Design the slim shaft that carries drive through a robot's hollow wrist gear: belt pulley at one end, spur gear at the other. Measure from the gear's outer face.

- 0 to 5 mm: mesh with a 42-tooth idler, module 0.8, 24.8 mm away.
- 5.5 to 9.5 mm: lip seal in a Ø14 bore; grease on the gear side.
- 10 to 15 mm: ball bearing in a Ø16 bore.
- From 16 mm on: a tunnel of Ø9, turning at another speed.
- 50.5 to 55.5 mm: ball bearing in a Ø13 bore.
- 55.5 to 69.5 mm: belt pulley, bored to suit you, with a set screw at 66.5 mm.

Peak torque is 0.8 N m, top speed 5,250 rev/min. It is put in from the gear end. 1,000 a year.

The tunnel sets the diameter: 8 mm leaves 0.5 mm all round and suits a standard 8 × 16 × 5 bearing. Beyond 50.5 mm the shaft steps to 6 mm for a 6 × 13 × 5 bearing and the pulley. At 6 mm the torque gives 16 × 800/(π × 6³) = 19 MPa.

Centre distance and module leave 20 teeth. I cut them on the shaft itself, since a separate gear would need a key in 8 mm. Their root circle of 14 mm is larger than the journal, so the hob runs out freely. The tooth force is 0.8/0.008 = 100 N.

Teeth and seal track need a hard skin over a tough core, hence 16MnCr5: turned, hobbed, case hardened there, then ground on both journals. The seal rubs at 2.2 m/s. A flat 0.5 mm deep under the set screw keeps its burr off the pulley's bore. Overall length is 69.5 mm.

The way in calls for a tool. The 8 mm step must pass the seal, and its 0.3 mm chamfer starts at 7.4 mm, where the edge can cut the lip. A proper lead-in starts at 6.5 mm, which would leave the small bearing almost no shoulder. So the shaft goes in with a greased fitting sleeve over its thin end: 6.05 mm inside, so that it slides off, 7.95 mm outside, so that it passes the 8 mm bearing, with a closed, tapered nose that starts below 6.5 mm. Its back end is coned to cover the chamfer, which leaves the lip a step of only (8 − 7.95)/2 = 0.025 mm. Draw the sleeve off at the pulley end, and only then put in the small bearing from there, with the gear held. One sleeve serves shaft after shaft, so the model below shows only the shaft.

CAD program (CadQuery, mm):

```python
"""Twist shaft, along Z. The gear's outer face lies at z = -21.5; the brief's distances run from there toward -Z."""

from math import acos, cos, pi, radians, sin, tan
import cadquery as cq


def gear_outline(plane, module, teeth, backlash):
    """Involute teeth of 20 degrees, one of them on the x axis."""
    pitch_r = module * teeth / 2
    base_r, tip_r, root_r = pitch_r * cos(radians(20)), pitch_r + module, pitch_r - 1.25 * module
    involute = lambda r: tan(acos(base_r / r)) - acos(base_r / r)
    half = lambda r: (pi * module / 2 - backlash) / (2 * pitch_r) + involute(pitch_r) - involute(max(r, base_r))
    polar = lambda r, t: (r * cos(t), r * sin(t))
    low = max(base_r, root_r)
    radii = [low + (tip_r - low) * f for f in (0, 0.15, 0.4, 0.7, 1)]
    step = 2 * pi / teeth
    outline = plane.moveTo(*polar(root_r, -half(low)))
    for k in range(teeth):
        t = k * step
        rising = [polar(r, t - half(r)) for r in radii]
        falling = [polar(r, t + half(r)) for r in reversed(radii)]
        if root_r < low:
            outline = outline.lineTo(*rising[0])
        outline = (
            outline.spline(rising[1:], includeCurrent=True)
            .threePointArc(polar(tip_r, t), falling[0])
            .spline(falling[1:], includeCurrent=True)
        )
        if root_r < low:
            outline = outline.lineTo(*polar(root_r, t + half(low)))
        outline = outline.threePointArc(polar(root_r, t + step / 2), polar(root_r, t + step - half(low)))
    return outline.close()


SHAFT_SHOULDER = 6
PULLEY_FACE, PULLEY_HUB = 7, 8
BELT_LINE = SHAFT_SHOULDER + PULLEY_HUB + 1 + PULLEY_FACE / 2  # from a small motor's flange

MOTOR_6_SEAT = -63
BEND_IN_END = -77
SPUR_MODULE = 0.8
SPUR_TEETH = 20
SPUR_BACKLASH = 0.05
SPUR_LOW = -26.5
SPUR_TOP = -21.5
SPINDLE_D = 6
SPINDLE_FLAT = SPINDLE_D / 2 - 0.5  # under the pulley's set screw
SMALL_BEARING = (SPINDLE_D, 13, 5)
SHAFT_BEARING = (8, 16, 5)
TWIST_BELT_Z = MOTOR_6_SEAT - BELT_LINE
TWIST_END = TWIST_BELT_Z - 9.5
TWIST_SET_Z = TWIST_BELT_Z - 6.5
TWIST_SHOULDER = BEND_IN_END + SMALL_BEARING[2]  # its chamfer is no lead-in for the seal: a fitting sleeve covers it on the way in

spindle = (
    cq.Workplane("XY", origin=(0, 0, TWIST_END))
    .circle(SPINDLE_D / 2)
    .extrude(TWIST_SHOULDER - TWIST_END)
    .faces("<Z")
    .chamfer(0.4)
)
journal = (
    cq.Workplane("XY", origin=(0, 0, TWIST_SHOULDER))
    .circle(SHAFT_BEARING[0] / 2)
    .extrude(SPUR_LOW - TWIST_SHOULDER)
    .faces("<Z")
    .chamfer(0.3)
)
gear = gear_outline(
    cq.Workplane("XY", origin=(0, 0, SPUR_LOW)), SPUR_MODULE, SPUR_TEETH, SPUR_BACKLASH
).extrude(SPUR_TOP - SPUR_LOW)
flat = (
    cq.Workplane("YZ", origin=(SPINDLE_FLAT, 0, TWIST_SET_Z - 1.5))
    .rect(16, 8)
    .extrude(SPINDLE_D / 2 + 0.2 - SPINDLE_FLAT)
)

result = spindle.union(journal).union(gear).cut(flat)
```
